Pinion for a 1 kW servo motor that tilts a robot's wrist. All distances run from the motor's mounting face along its shaft.

- Motor shaft: 14 mm, 30 mm long, with a 5 mm key. A centring spigot stands 2.5 mm high round it.
- Mate: module 2, 34 teeth, from 33 to 45 mm, its axis 54 mm off.
- On the mate's axis, a third gear of 31 mm tip radius fills 19 to 31 mm and must not be touched.
- The motor comes out for service with the pinion on it, through a 60 mm hole.
- Torque 8 N m peak, speed 3,500 rpm, reversing, greased.
- Yearly need: 300.

The mate lies beyond the end of the motor's shaft, so the pinion has to reach forward. The centre distance gives 20 teeth, 44 mm over the tips, which passes the 60 mm hole.

The teeth run from 32 to 46 mm, 1 mm past the mate on each side. Behind them a slim hub, 26 mm across, goes back to 5 mm, clear of the spigot. It grips 25 mm of shaft and passes the third gear with 10 mm to spare. Between bore and tooth root there is still 8 mm of steel over the keyway.

The tooth force is 8 N m / 20 mm = 400 N, small for hardened 16MnCr5. The blank is turned, hobbed and case-hardened, and the bore is ground so that the overhung teeth run true. An M5 set screw opposite the key stops it from creeping.

CAD program (CadQuery, mm):

```python
"""Bend pinion."""

import math
import cadquery as cq

KEY = (5, 2.3)  # DIN 6885: width, depth in the hub
MODULE = 2
BACKLASH = 0.05
TEETH = 20
START, FACE = 5, (32, 46)
HUB, BLANK, BORE = 26, 44, 14
SET_SCREW, SET_SCREW_HEIGHT = 5, 11
EDGE = 0.5


def polar(radius, degrees):
    return radius * math.cos(math.radians(degrees)), radius * math.sin(math.radians(degrees))


def half_tooth(radius, pitch_radius, teeth):
    """Half the angle, in degrees, that a 20 degree involute tooth fills at a radius."""
    involute = lambda a: math.tan(a) - a
    base = pitch_radius * math.cos(math.radians(20))
    return math.degrees(math.pi / 2 / teeth - BACKLASH / 2 / pitch_radius + involute(math.radians(20)) - involute(math.acos(min(base / radius, 1))))


def tooth_gaps(teeth):
    """All that the hob takes from the rim; a tooth stands on +x."""
    r = MODULE * teeth / 2
    root, tip = r - 1.25 * MODULE, r + MODULE + 0.2
    foot = max(r * math.cos(math.radians(20)), root + 0.4)
    flank = lambda k, side: [polar(radius, 360 * k / teeth + side * half_tooth(radius, r, teeth)) for radius in (root, foot, (foot + tip) / 2, tip)]
    gaps = cq.Workplane("XY", origin=(0, 0, FACE[0])).circle(tip + 2).moveTo(*flank(0, -1)[0])
    for k in range(teeth):
        up, down = flank(k, -1), flank(k, 1)[::-1]
        if k:
            gaps = gaps.lineTo(*up[0])
        gaps = (
            gaps.lineTo(*up[1])
            .threePointArc(up[2], up[3])
            .lineTo(*down[0])
            .threePointArc(down[1], down[2])
            .lineTo(*down[3])
        )
    return gaps.close().extrude(FACE[1] - FACE[0])


# Half section (r, z), with a lead-in on every free edge
half_section = [
    (HUB / 2 - EDGE, START),
    (HUB / 2, START + EDGE),
    (HUB / 2, FACE[0]),
    (BLANK / 2 - EDGE, FACE[0]),
    (BLANK / 2, FACE[0] + EDGE),
    (BLANK / 2, FACE[1] - EDGE),
    (BLANK / 2 - EDGE, FACE[1]),
    (BORE / 2 + EDGE, FACE[1]),
    (BORE / 2, FACE[1] - EDGE),
    (BORE / 2, START + EDGE),
    (BORE / 2 + EDGE, START),
]
wheel = cq.Workplane("XZ").polyline(half_section).close().revolve(360, (0, 0, 0), (0, 1, 0))
wheel = wheel.cut(tooth_gaps(TEETH))

width, depth = KEY
keyway = cq.Workplane("XY").box(BORE / 2 + depth, width, 100, centered=(False, True, True))
wheel = wheel.cut(keyway)

set_screw_hole = (
    cq.Workplane("YZ", origin=(-HUB / 2, 0, SET_SCREW_HEIGHT))
    .circle(SET_SCREW / 2)
    .extrude(HUB / 2 - BORE / 2 + 1)
)
result = wheel.cut(set_screw_hole)
```
